- Joins the elbow (J3) and forearm roll (J4) drives of a 20 kg arm. Datum: J3 axis; x along the forearm, y along J3, z up.
- J3 reducer: face y −72, spigot Ø160, case Ø190, 16 M8 on Ø175. Its motor: face y −20, spigot Ø110, 4 M8 on Ø145 from 107°, 130 square, reaching y 173.
- J4 reducer: axis z 100, spigot Ø113, 12 M6 on Ø125 from 15°. They pass through a ring Ø148, 22 mm thick under the reducer's flange, which seats on face x 210 with a Ø5 pin at z 34. Its motor: z 167.5, face x 128, spigot Ø70, 4 M6 on Ø90.
- Between them, gears Ø84 and Ø57 in grease; cable tube Ø32 with seal 42 × 7 on J4.
- Cable gland plate Ø80: x/z (83, 141), face y −100, 4 M4 on Ø67.
- Harness bracket: 2 M5 at x/z (44, 72) and (64, 72), face y −20. Tie bracket: 1 M5 at y/z (20.5, 116), face x 128.
- Arm's buffer strikes at radius 122, 3.5° and 141.5°, with 8 kN.
- Both motors must come out on site.
- Peak: J3 1,029, J4 216 N m. Every kilogram loads the shoulder. 600 a year.

Two crossing drives, a grease room and a cable path in one light body call for a cored casting. I use A356, sand-cast on its side, and machine the seats.

A Ø214 drum holds the J3 drive. The reducer is sunk 36 mm into it, and the motor leaves through an open side at y 135. The J4 motor sits in a hump above and leaves through a sloping rear window. Each opening has six M4 threads for a cover.

A 14 mm bulkhead at x 130 to 144, padded out to x 128 under the J4 motor, carries that motor and the tube's seal. It keeps the gears' grease from the cables behind it. Filler and drain threads open into that room.

The drum's wall is 10 mm at the middle and thins by its draft to about 7 at the cover, so it freezes toward the heavy J3 seat. Two lugs of 15 mm radius take the buffer. The mould parts at y 0, and lugs only as long as the buffer needs, ending at y −86, would lock the pattern behind 86 mm of sand. So each runs back to the parting, widening by 2° of draft to 19 mm radius there. That adds just under 0.4 kg and saves two outside cores in every casting. There is no room for a groove in the J3 face, so its O-ring lies in the opened mouth of the pilot bore.

CAD program (FreeCAD, mm):

```python
"""Elbow housing."""

import math
import FreeCAD as App
import Part
from FreeCAD import Vector

ELBOW_OFFSET = 100
DRAFT, LEAD_IN = 1.2, 0.5
PITCH = {3: 0.5, 4: 0.7, 5: 0.8, 6: 1, 8: 1.25, 10: 1.5, 12: 1.75, 14: 2, 16: 2}
CENTRE = [(0, 0)]
CORD, THIN_CORD, SQUEEZED = 2, 1.5, 0.8  # O-rings, and the share of the cord that is left between the faces
SEAL_GAP = SQUEEZED * CORD
DOWELS = {5: 12, 10: 16}  # diameter and length; half of each stands in either piece
ZERO_SLOT = 6  # a flat gauge lies in the slots on both sides of a joint when its axis stands at zero


def circle_of(count, diameter, first=0, centre=(0, 0)):
    return [polar(diameter / 2, first + 360 * k / count, centre) for k in range(count)]


def polar(radius, angle, centre=(0, 0)):
    return centre[0] + radius * math.cos(math.radians(angle)), centre[1] + radius * math.sin(math.radians(angle))


def oblong(u0, u1, v0, v1, r):
    """An outline is a band laid anticlockwise round circles (u, v, r); this one is a rectangle with round corners."""
    return [(u0 + r, v0 + r, r), (u1 - r, v0 + r, r), (u1 - r, v1 - r, r), (u0 + r, v1 - r, r)]


def corners(points):
    """The outline of an anticlockwise polygon (u, v, corner radius). Hollow corners get a negative radius."""
    circles = []
    for k, (u, v, r) in enumerate(points):
        here = Vector(u, v, 0)
        a, b = ((Vector(p[0], p[1], 0) - here).normalize() for p in (points[k - 1], points[(k + 1) % len(points)]))
        centre = here + (a + b) * (r / abs(a.cross(b).z))
        circles.append((centre.x, centre.y, math.copysign(r, -a.cross(b).z)))
    return circles


# A cut is (kind, diameter, axis, points, start, end).
def seal_mouth(d, cord=CORD):
    return d + 3 * cord


def sealed_seat(d, axis, points, start, end, cord=CORD):
    """A pilot bore, opened out at its mouth for an O-ring that the flange squeezes."""
    floor = start + math.copysign(SQUEEZED * cord, end - start)
    return ("sink", seal_mouth(d, cord), axis, points, start, floor), ("seat", d, axis, points, floor, end)


def dowel_holes(d, axis, points, face, way):
    return "ream", d, axis, points, face, face + way * (DOWELS[d] / 2 + 0.5)


def zero_slot(axis, angle, radii, face, depth, centre=(0, 0)):
    return "slot", ZERO_SLOT, axis, [polar(r, angle, centre) for r in radii], face, face + depth


def both_sides(points):
    return points + [(-u, *rest) for u, *rest in points[::-1] if u]


ELBOW_MOTOR_PILOT, ELBOW_MOTOR_CIRCLE = 110, 145
ROLL_MOTOR_PILOT, ROLL_MOTOR_CIRCLE = 70, 90
J3_ZERO = 180
J4_AXIS = (0, ELBOW_OFFSET)
DRUM_RADIUS, DRUM_FACE, COVER_FACE, ELBOW_WALL = 107, -108, 135, 8
LOBE = [(0, 0, DRUM_RADIUS), (58, 98, 50)]
HUMP_ROWS = [(-72, 38, 252, 80, 194, 30), (60, 42, 252, 86, 194, 30), (130, 38, 238, 80, 180, 70), (172, 31, 218, 64, 166, 84),
             (204, 18, 180, 42, 146, 90)]  # x, half the top, top, half the width, shoulder, bottom
CHIN_ROWS = [(70, 6, 74), (108, 46, 73), (145, 74, 70), (196, 92, 62)]  # x, z, radius
NOSE, BULKHEAD = 210, (128, 144)
OGIVE = [(0, 30), (70, 30), (94, 112, 150), (76, 192, 60), (75, NOSE)]
REAR_SLOPE, REAR_FACE = 50, 108
REAR = (App.Placement(Vector(0, 0, 0), App.Rotation(Vector(0, 1, 0), -REAR_SLOPE) * App.Rotation(Vector(0, 0, 1), -90))
        * App.Placement(Vector(0, 0, REAR_FACE), App.Rotation()))
REAR_WINDOW = corners(both_sides([(63, 52, 14), (67, 166, 14), (37, 216, 14)]))
CAP_SCREWS = [(s * u, v) for s in (-1, 1) for u, v in ((66, 41), (73, 128), (30, 228))]
CAP_CUTS = [("tap", 4, "z", CAP_SCREWS, 0, -9)]
DRUM_SCREWS, LOBE_SCREWS = [polar(98, a) for a in (135, 205, 280, 350)], [polar(43, a, LOBE[1][:2]) for a in (5, 120)]
SIDE_COVER_SCREWS = DRUM_SCREWS + LOBE_SCREWS
DRUM_WALL = 10  # at the parting; the draft thins it toward the cover, so it freezes toward the J3 seat
DRUM_RIB, LOBE_BEAD = (22, 14), 11  # under the cover's screws; a rib is thickest at its foot, through which it is fed
J3_PILOT, J3_CASE_SEAT, J3_MOTOR_SEAT, J3_MOTOR_TURN = 160, -72, -20, 62
J3_CASE_SCREWS, J3_GREASE = circle_of(16, 175), polar(73, J3_MOTOR_TURN + 180)
J3_LUGS = [polar(122, 3.5), polar(122, 141.5)]
GLAND_AT, GLAND_SEAT = (83, 141), -100
GLAND_SCREWS = circle_of(4, 67, 45)
ELBOW_PADS = [(88, 52, 258), (158, 38, 235)]  # x, half the length, top
J4_MODULE, J4_WHEEL_TEETH, J4_PINION_TEETH = 1.5, 54, 36
J4_MOTOR_AT = (0, ELBOW_OFFSET + J4_MODULE * (J4_WHEEL_TEETH + J4_PINION_TEETH) / 2)
J4_MOTOR_PAD = oblong(-40, 40, J4_MOTOR_AT[1] - 40, J4_MOTOR_AT[1] + 40, 14)
J4_CASE_SCREWS = circle_of(12, 125, 15)
J4_RING_DOWEL = [(0, -66)]
J4_FILL, J4_FILL_SEAT, J4_DRAIN, J4_DRAIN_SEAT = (0, 188), 206, (192, ELBOW_OFFSET), -80
FILLER_BOSS = [(*J4_FILL, 14), (-20, 164, 6), (20, 164, 6)]
ELBOW_TIE_TURN = 38
ELBOW_TIE = polar(26, ELBOW_TIE_TURN, J4_AXIS)
ELBOW_TIE_CUTS = [("tap", 5, "x", [ELBOW_TIE], BULKHEAD[0], BULKHEAD[0] + 9.5)]
SHELF_SCREWS = [(44, 72), (64, 72)]
SHELF_PAD = [(*p, 6.5) for p in SHELF_SCREWS]
ELBOW_CUTS = [
    ("tap", 5, "y", SHELF_SCREWS, J3_MOTOR_SEAT, J3_MOTOR_SEAT - 12),
    ("sink", 192, "y", CENTRE, DRUM_FACE, J3_CASE_SEAT),
    *sealed_seat(J3_PILOT, "y", CENTRE, J3_CASE_SEAT, -48, THIN_CORD),
    zero_slot("y", J3_ZERO, (111, 94), DRUM_FACE, 5),
    ("tap", 8, "y", J3_CASE_SCREWS, J3_CASE_SEAT, J3_CASE_SEAT + 19),
    ("tap", 4, "y", [(GLAND_AT[0] + u, GLAND_AT[1] + v) for u, v in GLAND_SCREWS], GLAND_SEAT, GLAND_SEAT + 9),
    ("thread", 10, "y", [J4_DRAIN], J4_DRAIN_SEAT, J4_DRAIN_SEAT + 13), ("drill", 8.5, "y", [J4_DRAIN], J4_DRAIN_SEAT, -50),
    *sealed_seat(ELBOW_MOTOR_PILOT, "y", CENTRE, J3_MOTOR_SEAT, J3_MOTOR_SEAT - 7),
    ("tap", 8, "y", circle_of(4, ELBOW_MOTOR_CIRCLE, 45 + J3_MOTOR_TURN), J3_MOTOR_SEAT, J3_MOTOR_SEAT - 14),
    ("thread", 10, "y", [J3_GREASE], J3_MOTOR_SEAT, J3_MOTOR_SEAT - 13), ("drill", 8.5, "y", [J3_GREASE], J3_MOTOR_SEAT, -49),
    ("tap", 4, "y", SIDE_COVER_SCREWS, COVER_FACE, COVER_FACE - 10),
    ("seat", 113, "x", [J4_AXIS], NOSE, NOSE - 6 - SEAL_GAP),
    dowel_holes(5, "x", [(u, v + ELBOW_OFFSET) for u, v in J4_RING_DOWEL], NOSE, -1),
    ("seat", 42, "x", [J4_AXIS], BULKHEAD[1], BULKHEAD[1] - 8),
    ("sink", 34, "x", [J4_AXIS], BULKHEAD[1] - 8, BULKHEAD[0] - 2),
    ("tap", 6, "x", [(u, v + ELBOW_OFFSET) for u, v in J4_CASE_SCREWS], NOSE, NOSE - 16),
    ("tap", 6, "x", circle_of(4, ROLL_MOTOR_CIRCLE, 45, J4_MOTOR_AT), BULKHEAD[0], BULKHEAD[0] + 10),
    ("sink", 14, "x", [J4_FILL], J4_FILL_SEAT + 3, J4_FILL_SEAT), ("sink", 14, "y", [J4_DRAIN], J4_DRAIN_SEAT - 3, J4_DRAIN_SEAT),
    ("thread", 10, "x", [J4_FILL], J4_FILL_SEAT, J4_FILL_SEAT - 13), ("drill", 8.5, "x", [J4_FILL], J4_FILL_SEAT, 167),
    *(("tap", 6, "z", [(x, 9 - half), (x, half - 9)], top, top - 9) for x, half, top in ELBOW_PADS)]
AXES = {"x": (Vector(0, 1, 0), Vector(0, 0, 1), Vector(1, 0, 0)),
        "y": (Vector(1, 0, 0), Vector(0, 0, 1), Vector(0, 1, 0)),
        "z": (Vector(1, 0, 0), Vector(0, 1, 0), Vector(0, 0, 1))}


def spot(axis, point, w):
    u, v, n = AXES[axis]
    return u * point[0] + v * point[1] + n * w


def rod(axis, d, start, end, at=(0, 0), end_d=None):
    foot, way = spot(axis, at, start), AXES[axis][2] * math.copysign(1, end - start)
    if end_d is None:
        return Part.makeCylinder(d / 2, abs(end - start), foot, way)
    return Part.makeCone(d / 2, end_d / 2, abs(end - start), foot, way)


def boss(axis, d, root, face, at=(0, 0), draft=DRAFT):
    return rod(axis, d + 2 * abs(face - root) * math.tan(math.radians(draft)), root, face, at, d)


def block(x0, x1, y0, y1, z0, z1):
    return Part.makeBox(x1 - x0, y1 - y0, z1 - z0, Vector(x0, y0, z0))


def arcs(circles, grow=0):
    """For each circle of an outline: where the band meets it, its middle, and where it leaves."""
    normals = []
    for (u, v, r), (p, q, s) in zip(circles, circles[1:] + circles[:1]):
        normals.append(math.degrees(math.atan2(q - v, p - u) - math.acos((r - s) / math.hypot(p - u, q - v))))
    out = []
    for k, (u, v, r) in enumerate(circles):
        sweep = (normals[k] - normals[k - 1]) % 360 - (360 if r < 0 else 0)
        out.append([polar(r + grow, normals[k - 1] + f * sweep, (u, v)) for f in (0, 0.5, 1)])
    return out


def band(axis, circles, w, grow=0):
    bends, edges = arcs(circles, grow), []
    for (a, m, b), following in zip(bends, bends[1:] + bends[:1]):
        edges.append(Part.Arc(spot(axis, a, w), spot(axis, m, w), spot(axis, b, w)).toShape())
        edges.append(Part.LineSegment(spot(axis, b, w), spot(axis, following[0], w)).toShape())
    return Part.Wire(edges)


def slab(axis, circles, start, end, draft=0, edge=0, grow=0):
    """An outline drawn from start to end, narrowing by the draft, with the edge at its end rounded."""
    if draft:
        narrowed = grow - abs(end - start) * math.tan(math.radians(draft))
        solid = Part.makeLoft([band(axis, circles, start, grow), band(axis, circles, end, narrowed)], True, True)
    else:
        solid = Part.Face(band(axis, circles, start, grow)).extrude(AXES[axis][2] * (end - start))
    if edge:
        solid = solid.makeFillet(edge, [e for e in solid.Edges if abs(e.CenterOfMass.dot(AXES[axis][2]) - end) < 1e-4])
    return solid


def pillow(axis, circles, start, parting, end, draft=DRAFT):
    """A slab with draft both ways from a parting."""
    return slab(axis, circles, parting, start, draft).fuse(slab(axis, circles, parting, end, draft))


def spun(axis, profile, at=(0, 0)):
    """A profile of (radius, place along the axis, blend radius if any), revolved."""
    points = [spot(axis, (at[0], at[1] - p[0]), p[1]) for p in profile]
    bends, edges = [], []
    for k, (here, p) in enumerate(zip(points, profile)):
        if len(p) == 2:
            bends.append([here])
            continue
        a, b = ((q - here).normalize() for q in (points[k - 1], points[(k + 1) % len(points)]))
        centre = (a + b) * (p[2] / a.cross(b).Length)  # from the corner
        bends.append([here + a * centre.dot(a), here + centre * (1 - p[2] / centre.Length), here + b * centre.dot(b)])
    for bend, following in zip(bends, bends[1:] + bends[:1]):
        if len(bend) == 3:
            edges.append(Part.Arc(*bend).toShape())
        edges.append(Part.LineSegment(bend[-1], following[0]).toShape())
    return Part.Face(Part.Wire(edges)).revolve(spot(axis, at, 0), AXES[axis][2], 360)


def pilot_drill(kind, d):
    """Diameter of the drill before a tap or reamer, and how far its full diameter goes past the end."""
    return (d - 0.2, 1.5) if kind == "ream" else (round(d - PITCH[d] + 0.001, 1), 2.5 * PITCH[d])


def holes(cuts):
    solids = []
    for kind, d, axis, points, start, end in cuts:
        way, r = math.copysign(1, end - start), d / 2
        if kind == "slot":
            solids.append(slab(axis, [(*p, r) for p in points], start, end))
            continue
        profile = [(r + LEAD_IN, start), (r, start + way * LEAD_IN)] if kind == "seat" else [(r, start)]
        profile, tip = [(0, start), *profile, (r, end)], end
        if kind in ("tap", "ream"):
            drill, more = pilot_drill(kind, d)
            profile += [(drill / 2, end), (drill / 2, end + way * more)]
            tip += way * (more + drill / 2 * math.tan(math.radians(20)))
        solids += [spun(axis, profile + [(0, tip)], p) for p in points]
    return solids


def blend(a, b, radius):
    """Two bodies of a casting, with a fillet along their seam."""
    whole = a.fuse(b).removeSplitter()
    old = Part.makeCompound(a.Edges + b.Edges)
    seam = []
    for e in whole.Edges:
        point = e.valueAt(0.6 * e.FirstParameter + 0.4 * e.LastParameter)
        if old.distToShape(Part.Vertex(point))[0] > 1e-3:
            seam.append(e)
    return whole.makeFillet(radius, seam)


def elbow_hump(wall=0):
    sections = [corners(both_sides([(half - 4, low, 14), (half, shoulder, 24), (flat, top - 1, 16), (0, top, 200)])) for _, flat, top, half, shoulder, low in HUMP_ROWS]
    return Part.makeLoft([band("x", s, row[0], -wall) for s, row in zip(sections, HUMP_ROWS)], True, False, False, 8)


def elbow_chin(wall=0):
    circles = [Part.Circle(Vector(x, 0, z), Vector(1, 0, 0), r - wall) for x, z, r in CHIN_ROWS]
    return Part.makeLoft([Part.Wire([c.toShape()]) for c in circles], True, False, False, 8)


def behind_rear(offset):
    return block(-150, 150, -60, 400, offset, 300).transformed(REAR.toMatrix())


def elbow_skin():
    nose = spun("x", OGIVE + [(0, NOSE)], J4_AXIS)
    drum = rod("y", 2 * DRUM_RADIUS, 0, DRUM_FACE, end_d=2 * DRUM_RADIUS - 4).fuse(slab("y", LOBE, 0, COVER_FACE, DRAFT)).removeSplitter()
    body = blend(drum, blend(nose, elbow_chin(), 12), 10)
    body = body.fuse(elbow_hump().cut(behind_rear(0))).removeSplitter()
    body = blend(body, boss("y", 82, -60, GLAND_SEAT, GLAND_AT, 4), 3)
    body = blend(body, spun("y", [(0, 40), (43, 40), (41, 96, 4), (0, 96)], (GLAND_AT[0], 160)), 4)
    body = body.fuse(boss("y", 20, -60, J4_DRAIN_SEAT - 2, J4_DRAIN, 8))
    filler = slab("x", FILLER_BOSS, 172, J4_FILL_SEAT + 2, 2, 3)
    body = body.fuse(filler.common(pillow("y", oblong(150, J4_FILL_SEAT + 1.5, 140, 220, 4), -40, 0, 40)))
    for x, half, top in ELBOW_PADS:
        pad = slab("z", [(x, 9 - half, 11), (x, half - 9, 11)], top - 26, top)
        body = body.fuse(pad.common(pillow("y", oblong(x - 10, x + 10, top - 30, top + 3.4, 2), -60, 0, 60)))
    for u, v in J3_LUGS:  # from the parting, so that the pattern draws; the radii are those at the drum's face, where the buffer strikes
        body = body.fuse(slab("y", [(u * 0.75, v * 0.75, 24), (u, v, 15)], 0, DRUM_FACE, 2, grow=-DRUM_FACE * math.tan(math.radians(2))))
    return body.removeSplitter()


def elbow_room():
    wall = BULKHEAD[0] + 2
    room = elbow_hump(ELBOW_WALL).cut(behind_rear(-14))
    room = room.fuse([spun("x", [(0, 60), (69, 60), (81, 112, 60), (80, wall + 5), (0, wall + 5)], J4_AXIS), elbow_chin(ELBOW_WALL + 3)])
    room = room.cut(block(wall, 300, -150, 150, -100, 300))
    room = room.cut([slab("x", J4_MOTOR_PAD, wall + 1, BULKHEAD[0]), rod("x", 18, wall + 1, BULKHEAD[0], ELBOW_TIE)])
    room = room.cut(rod("y", 2 * DRUM_RADIUS - 6, -120, J3_MOTOR_SEAT - 2))
    beads = [rod("y", LOBE_BEAD, J3_MOTOR_SEAT - 3, COVER_FACE, p) for p in LOBE_SCREWS]
    room = room.fuse(slab("y", LOBE, J3_MOTOR_SEAT - 2, COVER_FACE + 30, grow=-DRUM_WALL).cut(beads)).removeSplitter()
    room = room.cut([rod("y", DRUM_RIB[0], J3_MOTOR_SEAT - 3, COVER_FACE, p, DRUM_RIB[1]) for p in DRUM_SCREWS])
    room = room.cut([rod("y", 166, J3_MOTOR_SEAT - 3, J3_MOTOR_SEAT), slab("y", SHELF_PAD, J3_MOTOR_SEAT - 3, J3_MOTOR_SEAT)])
    # the roll motor's pilot bore and the mouth for its O-ring run on into the pocket for its pinion
    mouth, pilot, floor = seal_mouth(ROLL_MOTOR_PILOT, THIN_CORD) / 2, ROLL_MOTOR_PILOT / 2, BULKHEAD[0] + SQUEEZED * THIN_CORD
    for solid in (
            slab("z", REAR_WINDOW, -16, 10).transformed(REAR.toMatrix()),
            rod("y", 58, -62, -125, GLAND_AT, 55),
            spun("y", [(0, -140), (92.5, -140), (93.5, DRUM_FACE), (92, J3_CASE_SEAT - 2), (78, J3_CASE_SEAT - 2), (78, -50), (66, -50), (64, -40, 4), (52, -40), (52, 0), (0, 0)]),
            spun("x", [(0, BULKHEAD[1]), (75, BULKHEAD[1], 6), (67, 184, 6), (52, 188, 4), (52, NOSE + 35), (0, NOSE + 35)], J4_AXIS),
            spun("x", [(0, 120), (mouth, 120), (mouth, floor), (pilot + LEAD_IN, floor), (pilot, floor + LEAD_IN), (pilot, 167, 2), (12, 170), (11, 177), (0, 177)], J4_MOTOR_AT)):
        room = room.fuse(solid)
    return room.removeSplitter()


part = elbow_skin().cut(elbow_room())
part = part.cut(holes(ELBOW_CUTS + ELBOW_TIE_CUTS) + [h.transformed(REAR.toMatrix()) for h in holes(CAP_CUTS)])

result = part.removeSplitter()
Part.show(result)
```
